Three cable plugs lie loose in the end of a drone's arm tube and would hammer on it in flight. This piece keeps them quiet.
- Tube: 46 mm bore, carbon, smooth.
- Plugs: three, each 12 mm across and 55 long, lying along the tube; two carry power and one signals. They may lie anywhere in the bore, but must not touch each other or the tube.
- When the motor pod is pulled off, the plugs are drawn out by their leads, and this piece must come with them. It goes back by hand.
- Vibration up to about 77 Hz; -20 to 50 °C; some damp.
- 400 a year.

Soft closed-cell foam grips both the tube and the plugs without fasteners and takes up no water. It is a plain disc cut on the laser, so it needs no tool.

The disc is 48 mm across, 2 mm over the bore, which holds it by light friction yet lets it slide out. Its three holes are 11 mm for 12 mm plugs, so the plugs carry it with them. The power plugs lie side by side, 16 mm apart, and the signal plug sits above and between them. That leaves at least 4 mm of foam between neighbouring holes and to the rim. A thickness of 15 mm holds each plug around its middle, and the plug's ends stay free for the fingers.

The model, in FreeCAD:

```python
"""Plug holder. It keeps the pod's plugs from rattling in the tube, and draws out with them."""

import FreeCAD as App
import Part
from FreeCAD import Vector

TUBE_BORE = 46
PLUG = (12, 55)
POD_PLUGS = [(-8, 1), (8, 1), (0, 14)]
HOLDER_T = 15

holder = Part.makeCylinder(TUBE_BORE / 2 + 1, HOLDER_T)
for x, y in POD_PLUGS:
    holder = holder.cut(Part.makeCylinder((PLUG[0] - 1) / 2, HOLDER_T, Vector(x, y, 0)))

result = holder
Part.show(result)
```
